- Lets pupils plug sensors into a robot's controller board, often without looking. Four to a board, 12,000 a year.
- Plug: four contacts in a row at 2.5 mm, body 10.8 × 3.3 mm with one bevelled corner, pushed in from above.
- Board: 1.6 mm thick, with four 1.0 mm plated holes at 2.5 mm; soldered from below.
- Room on the board: 13 × 7 mm, centred on the holes.
- Supply: 5 V, 0.5 A at most.
- Wrong insertion must be prevented, and bare contacts must not be touched by a stray wire.

Pupils will try the plug both ways, so the contacts need a keyed shroud. A moulded PA6 housing does this in one piece; PA6 insulates and is tough enough for thin walls that are pushed sideways. Metal pins stand in its floor.

The housing is 12.4 × 4.9 mm and 6 mm high, inside the room given. Its walls are 0.7 mm, leaving an 11.0 × 3.5 mm cavity, 0.2 mm larger than the plug each way. One corner is bevelled inside and out, so the right way round can be seen. It must also stop a reversed plug. An outer bevel of 1.0 mm would leave only 0.59 mm inside, and with the plug at the far end of its 0.2 mm play each way, its square corner would catch by (0.59 − 0.2 − 0.2) / √2 = 0.13 mm, which a hard push past a thin PA6 wall overcomes. The outer bevel is therefore 1.9 mm, which gives 1.5 mm inside and a catch of (1.5 − 0.2 − 0.2) / √2 = 0.8 mm, more than the wall is thick. The plug's own bevel must then be 1.5 mm too, which is asked of the plug's designer; with less than 1.1 mm it would not go in even the right way round.

The cavity is 4.5 mm deep over a 1.5 mm floor that holds the pins upright. The pins are 0.7 mm in diameter and end 0.8 mm below the rim, out of reach of a wire laid across it. The loose end of a wire can still enter an empty socket and touch them, so the socket alone misses that need: each one not in use must be shut with a closed silicone cap, hollow over the pins and bevelled like the cavity. The cap is a piece of its own, four to a board, and is asked of the board's designer. At 11.2 × 3.7 mm, with a 1.5 mm bevel, it is squeezed by 0.1 mm on each side and so stays in; at the plug's size it would fall out, as it has no contacts to grip the pins. It reaches 3 mm into the cavity. Its lip, 12.4 × 4.9 mm and 1 mm thick, rests on the rim, and the lip's square corner over the bevel gives a finger nail a hold. Its hollow, 8.8 × 1.3 mm and 2.5 mm deep, leaves 0.3 mm round and over the pins. Their tails are 3 mm long and show 1.4 mm below the board for soldering.

CAD program (build123d, mm):

```python
"""Sensor socket. Keyed, shrouded header at 2.5 pitch, mouth up."""

from build123d import *

SOCKET_PITCH = 2.5
ON_FLOOR = (Align.CENTER, Align.CENTER, Align.MIN)
ways = 4

with BuildPart() as socket:
    with BuildSketch() as outline:
        Rectangle(ways * SOCKET_PITCH + 2.4, 4.9)
        chamfer(outline.vertices().group_by(Axis.Y)[-1].sort_by(Axis.X)[0], 1.9)  # leaves 1.5 inside, which stops a reversed plug
    extrude(amount=6)
    with BuildSketch(Plane.XY.offset(6)):
        add(outline.sketch)
        offset(amount=-0.7)
    extrude(amount=-4.5, mode=Mode.SUBTRACT)
    with Locations((0, 0, -3)):
        with GridLocations(SOCKET_PITCH, 1, ways, 1):
            Cylinder(0.35, 8.2, align=ON_FLOOR)

result = socket.part
```
